On a 90 kg spraying drone, a crossbar ties the two landing legs of each end together. This part is one side of the joint between leg and crossbar; a counterpart closes it from the other side.

- Datum: where the two tube axes cross. x runs along the crossbar, y upward, and both axes lie in z = 0. This part fills the side z < 0.
- Leg: 25 mm tube, passing through, at 81.75° to the crossbar on the upper inner side.
- Crossbar: 18 mm tube, ending at x = 17.
- Bolts along z, with lock nuts 5 mm high: M4 x 40 at x = 0 through the leg, M4 x 35 at x = 36 through the crossbar.
- A 3 g landing puts 660 N down the leg; its lean turns about 100 N of that into pull along the crossbar.
- Mud, spray chemicals and sun.
- 80,000 a year.

The pull is small: half of 100 N on a 4 mm bolt through about 4 mm of plastic is some 3 MPa. What matters is that the joint grips both tubes and can't rock. I mould it in glass-filled nylon. Split in the plane of both axes, it is two open half-sleeves that leave a plain two-part mould without slides.

The leg's sleeve is 56 mm long, and the crossbar's reaches x = 48, so 31 mm of crossbar is held. Walls are about 2.5 to 3.2 mm. A 2 mm web fills the corners between the sleeves against rocking. The part stops 0.2 mm short of the middle plane, so that the bolts close on the tubes and not on the seam.

Round bosses give each bolt a flat seat, 16.5 mm out at the leg and 13 mm at the crossbar. That makes grips of 33 and 26 mm, which leave 7 and 9 mm of bolt for a 5 mm nut. The bolt holes are moulded in.

The model, in CadQuery:

```python
"""Left-hand tee half."""

from math import cos, radians, sin
import cadquery as cq

SKID_D = 25
SKID_LEAN = 8.5
CROSSBAR_D = 18
TEE_L = 56
TEE_REACH = 48
TEE_BOLT = 36
UP = (0, 0, 1)
DOWN = (0, 0, -1)


def polar(r, angle):
    return r * cos(radians(angle)), r * sin(radians(angle))


def turned(profile, angle):
    """Revolves (radius, height) corners about the axis at an angle in the XY plane."""
    plane = cq.Plane((0, 0, 0), DOWN, (*polar(1, angle - 90), 0))
    return cq.Workplane(plane).polyline(profile).close().revolve(360, (0, 0), (0, 1))


LEG_ANGLE = 90 - SKID_LEAN + 0.25
TEE_LEG = cq.Plane((0, 0, 0), UP, (*polar(1, LEG_ANGLE), 0))
TEE_GAP, TEE_BOSSES = 0.2, [(0, 16.5), (TEE_BOLT, 13)]  # along the crossbar, height

tee = turned(
    [(0, -TEE_L / 2 - 0.5), (15, -TEE_L / 2), (15.7, -14), (15.7, 14), (15, TEE_L / 2), (0, TEE_L / 2 + 0.5)],
    LEG_ANGLE,
)
tee = tee.union(turned([(0, 0), (12.2, 0), (11.7, TEE_REACH), (0, TEE_REACH + 0.4)], 0))
tee = tee.union(
    cq.Workplane("XY").polyline([(8, -27), (38, -9), (38, 9), (16, 24)]).close().extrude(2.2)
)
for x, high in TEE_BOSSES:
    tee = tee.union(cq.Workplane("XY", origin=(x, 0, 8)).circle(10 / 2).extrude(high - 8, taper=3))

# Only what lies above the gap stays
tee = tee.cut(cq.Workplane("XY", origin=(0, 0, TEE_GAP)).rect(200, 200).extrude(-50))

# The room for the leg and the crossbar
leg = cq.Workplane(TEE_LEG).workplane(offset=-TEE_L / 2 - 1).circle(SKID_D / 2 + 0.05).extrude(TEE_L + 2)
crossbar = cq.Workplane("YZ").circle(CROSSBAR_D / 2).extrude(TEE_REACH + 1)
tee = tee.cut(leg).cut(crossbar)

for x, _ in TEE_BOSSES:
    tee = tee.cut(cq.Workplane("XY", origin=(x, 0, 5)).circle(4.7 / 2).extrude(17 - 5, taper=1))

result = tee.mirror("XY")
```
